- 1,200 a year, one for each welding robot.
- Cables and an air hose rise through the hollow hub of the turning joint and twist up to 170° either way. This part keeps them off the metal edges.
- Heights are measured down from the hub's top face:
  - the hub's bore is 56 mm and ends at 142
  - below it the fixed base continues with a 56 mm hole, from 142 to 167
- A lid turns with the robot, with its underside 4 mm above the hub's top face.
- The part stays still with the hub, and goes in from above after the joint is built.
- The cables need a clear bore of at least 45 mm.
- Dry; the load is only rubbing.

The cables rub here on every turn, so the surface must be slippery and have no paint to wear off. Acetal does both. It is turned from tube stock: the 66 mm flange still sends over 60% of that into chips, but solid bar would lose over 80%.

The tube reaches 170 mm down, past the joint between hub and base at 142 and 3 mm past the base hole's lower edge at 167, so no cable can touch either edge. If it reached only 164 mm down, it would stop 3 mm short of the lower edge, and a cable that turns off sharply there could rub on the metal. Its bore is 48 mm, opened to 50 mm over the top 8 mm, where the cables lean outward. The edges are chamfered.

Only the top 31 mm grips the hub, at 56.08 mm in a 56 mm bore. The rest is 55 mm across and drops in freely, so the press stroke is short. A flange of 66 mm, 3 mm thick, stops the tube on the hub's top face and leaves 1 mm under the turning lid.

The model, in CadQuery:

```python
"""Guide tube. Z runs up from the underside of the robot's base; the hub's top face is at Z = 264."""

import cadquery as cq

lead_in = 0.5


def stepped(z, *steps, bore=False):
    """The (r, z) line of a shaft or bore that starts at z, from steps (diameter, end). Edges that lead into a mate are chamfered, unless the step has a third item."""
    way = -1 if bore else 1
    sizes, line = [way * s[0] / 2 for s in steps], []
    for k, (d, end, *sharp) in enumerate(steps):
        rises = [0 if sharp else sizes[k] - max(others, default=-1000) for others in (sizes[:k], sizes[k + 1:])]
        before, after = (rise if rise < 0.95 else lead_in for rise in rises)
        line += [(d / 2 - way * before, z), (d / 2, z + lead_in)] if before > 0 else [(d / 2, z)]
        line += [(d / 2, end - lead_in), (d / 2 - way * after, end)] if after > 0 else [(d / 2, end)]
        z = end
    return list(dict.fromkeys((round(r, 4), round(z, 4)) for r, z in line))


turning_level = 56
fixed_gear_ends = (66, 208)
guide_tube_top = 267  # the lid of the cable stack lies over the tube's flange
guide_tube_end = 94  # 3 below the lower edge of the base's hole, so that no cable rubs on it
guide_tube_outside = stepped(guide_tube_end, (55, 233), (56.08, turning_level + fixed_gear_ends[1]), (66, guide_tube_top))
guide_tube_bore = stepped(guide_tube_end, (48, guide_tube_top - 8), (50, guide_tube_top), bore=True)

result = (
    cq.Workplane("XZ")
    .polyline(guide_tube_outside + guide_tube_bore[::-1])
    .close()
    .revolve(360, (0, 0, 0), (0, 1, 0))
)
```
